Behind a robot's 1.5 mm steel rear wall, one part holds everything that meets the charging dock. Heights are from the floor, sides from the middle. Two copper contacts, 86 x 14 x 12 mm, stand at 110 and 136 mm, 3 mm proud of the wall, in wall openings of 90.8 x 18.8. They carry 43.2 V and must not touch steel. Each has M4 screws from inside at ±25, in 6 mm bushings 2 mm long. A 62 x 52 mm infrared window fills the wall at 206 mm. Behind it comes a circuit board with screws on 66 x 36 mm and receivers at ±4.5 mm, 215 high, each to see only its own side's beam. An 18 mm probe looks out at 166 mm, and two 16 mm sonar heads at ±15, 86 high. The wall has M5 studs, 6.5 mm at the foot, at ±48, 84 and 230 high. 200 a year.

So many seats in one insulating part would need a costly mould, and 200 a year does not repay one. I print it in PA12 powder, which needs no supports in the pockets.

The plate is 112 x 166 mm and 9.5 thick. Each contact lies in a pocket with a 2 mm floor, as deep as its bushings, so the screws clamp metal on metal and do not squeeze the nylon. A collar round each pocket, 1.7 mm thick, passes through the wall and stands 1 mm proud, which keeps copper from steel.

The infrared opening is 54 x 40 mm and leaves a rim for gluing the window. A rib 2.5 mm thick hangs 21 mm down from its upper edge, between the receivers, and shades each from the other side's beam. Probe and sonar holes have 0.4 mm of play. The stud holes are 7 mm, to clear the studs' feet. That is too wide for bare M5 nuts: at 8 mm across flats they find at most 0.5 mm of nylon under each flat, and their chamfer takes most of that, so they would sink in as the dock pushes on the contacts. Under each nut I put an M5 washer, 10 mm across and 1 mm thick, which bears on 1.5 mm all round.

CAD program (FreeCAD, mm):

```python
"""Dock block, drawn on the inside of the rear wall: x runs sideways from the middle, y is the height from the floor, z points into the robot."""

import FreeCAD as App
import Part
from FreeCAD import Vector

IR_Z = 206
PROBE_Z, PROBE_D = 166, 18
CONTACT_Z, CONTACT = (136, 110), (86, 14, 12)
SONAR_Z, SONAR_Y, SONAR_D = 86, 15, 16
DOCK_BLOCK, DOCK_BLOCK_Z, DOCK_STUDS = (112, 166, 9.5), 75, [(y, z) for y in (-48, 48) for z in (84, 230)]  # an M5 washer under each nut spans the wide stud hole
COLLAR_W, COLLAR_H, CONTACT_SEAT, CONTACT_SCREW_Y, IR_OPENING = 2, 2.5, 2, 25, (54, 40)
BUSHING_D = 6
DOCK_BOARD_HOLES = (66, 36)
IR_DIVIDER = (2.5, 21)


def grid(middle, pitch):
    """The four corners of a hole pattern."""
    return [(middle[0] + a * pitch[0] / 2, middle[1] + b * pitch[1] / 2) for a in (1, -1) for b in (1, -1)]


def patch(x0, x1, y0, y1, z0, z1, radius=0):
    """A box between limits, with its upright edges rounded."""
    box = Part.makeBox(x1 - x0, y1 - y0, z1 - z0, Vector(x0, y0, z0))
    if radius:
        box = box.makeFillet(radius, [e for e in box.Edges if e.BoundBox.ZLength > (z1 - z0) / 2])
    return box


def circles(places, d):
    """Cylinders that reach through the block."""
    return [Part.makeCylinder(d / 2, DOCK_BLOCK[2] + 2, Vector(x, y, -1)) for x, y in places]


def slot(y, length, width, z0, z1):
    """A slot along x, centred on x = 0, with its overall length."""
    r, c = width / 2, (length - width) / 2
    outline = Part.Wire([
        Part.LineSegment(Vector(-c, y - r, z0), Vector(c, y - r, z0)).toShape(),
        Part.Arc(Vector(c, y - r, z0), Vector(c + r, y, z0), Vector(c, y + r, z0)).toShape(),
        Part.LineSegment(Vector(c, y + r, z0), Vector(-c, y + r, z0)).toShape(),
        Part.Arc(Vector(-c, y + r, z0), Vector(-c - r, y, z0), Vector(-c, y - r, z0)).toShape(),
    ])
    return Part.Face(outline).extrude(Vector(0, 0, z1 - z0))


block = patch(-DOCK_BLOCK[0] / 2, DOCK_BLOCK[0] / 2, DOCK_BLOCK_Z, DOCK_BLOCK_Z + DOCK_BLOCK[1], 0, DOCK_BLOCK[2], 5)

ir_top = IR_Z + IR_OPENING[1] / 2
opening = patch(-IR_OPENING[0] / 2, IR_OPENING[0] / 2, ir_top - IR_OPENING[1], ir_top, -1, DOCK_BLOCK[2] + 1, 3)
divider = patch(-IR_DIVIDER[0] / 2, IR_DIVIDER[0] / 2, ir_top - IR_DIVIDER[1], ir_top + 1, -2, DOCK_BLOCK[2] + 2)
block = block.cut(opening.cut(divider))

holes = circles(DOCK_STUDS, 7)
holes += circles([(0, PROBE_Z)], PROBE_D + 0.4)
holes += circles([(-SONAR_Y, SONAR_Z), (SONAR_Y, SONAR_Z)], SONAR_D + 0.4)
holes += circles([(y, z) for y in (-CONTACT_SCREW_Y, CONTACT_SCREW_Y) for z in CONTACT_Z], BUSHING_D + 0.5)
holes += circles(grid((0, IR_Z), DOCK_BOARD_HOLES), 2.3)
block = block.cut(holes)

# collars keep the contacts off the steel wall
collars = [slot(z, CONTACT[0] + 2 * COLLAR_W, CONTACT[1] + 2 * COLLAR_W, -COLLAR_H, 0) for z in CONTACT_Z]
block = block.fuse(collars).removeSplitter()

seat = DOCK_BLOCK[2] - CONTACT_SEAT
pockets = [slot(z, CONTACT[0] + 0.6, CONTACT[1] + 0.6, seat - CONTACT[2], seat) for z in CONTACT_Z]
block = block.cut(pockets).removeSplitter()

result = block
Part.show(result)
```
